The operator's control box on a shear needs a rear panel that closes it and fixes it to a flat steel wall 30 mm thick. Measured from the middle of the box's lower edge, with z up, the folded shell is 490 mm wide with its floor's inner face at z = 2 and its roof's at z = 317; the only way in with a tool is a front window from x = -206 to 206 and z = 114 to 279. Cables come through a 60 mm hole in the wall at x = -110, z = 45 and need a rubber grommet that fits a 40 mm hole, the operator's hand pushes on the box, and 60 are built a year.

Pushes on the box go straight into the wall, because this panel lies flat against it. Sheet of 2 mm DC01 is therefore stiff enough, and it can be welded to the shell.

It is a plain rectangle, 490 × 314 mm, that goes between the shell's floor and roof. The gap there is 317 - 2 = 315 mm, and a folded shell can come out a few tenths tight, so a panel of the full 315 mm wouldn't always go in. Its top and bottom edges therefore each stand 0.5 mm clear, which the welds bridge. It has no bends, so one laser cut finishes it, holes included.

Four 6.6 mm holes take M6 screws into the wall. I put them at x = ±180 and z = 140 and 250, well apart, yet within reach of a hex key through the front window. The wall's threads can then be drilled to match.

The cable hole is 40 mm, in line with the wall's larger one. The grommet's edge, not bare sheet, touches the cables, and the 60 mm hole behind leaves room for its rear lip.

CAD program (OpenSCAD, mm):

```openscad
// Box back. It lies flat: y is the height above the box's lower edge (the brief's z), and the face at z = 0 goes against the wall.

$fn = 96;

BOX_L = 490;
BOX_T = 2;
BOX_SECTION = [[0, 0], [-55, 0], [-110, 74], [-65, 319], [0, 319]];
BOX_SCREWS = [for (x = [-180, 180], z = [140, 250]) [x, z]];
BOX_PORT = [-110, 45];
GROMMET = [40, 32, 44, 2.2];
BOX_PLAY = 0.5;  // at the shell's floor and at its roof, which may be folded a little tight

BOX_BROW = BOX_SECTION[3];

eps = 0.01;

module holes(points, diameter, depth) {
    for (at = points)
        translate([at[0], at[1], -eps])
            cylinder(d = diameter, h = depth + 2 * eps);
}

difference() {
    translate([-BOX_L / 2, BOX_T + BOX_PLAY, 0])
        cube([BOX_L, BOX_BROW[1] - 2 * (BOX_T + BOX_PLAY), BOX_T]);
    holes(BOX_SCREWS, 6.6, BOX_T);
    holes([BOX_PORT], GROMMET[0], BOX_T);
}
```
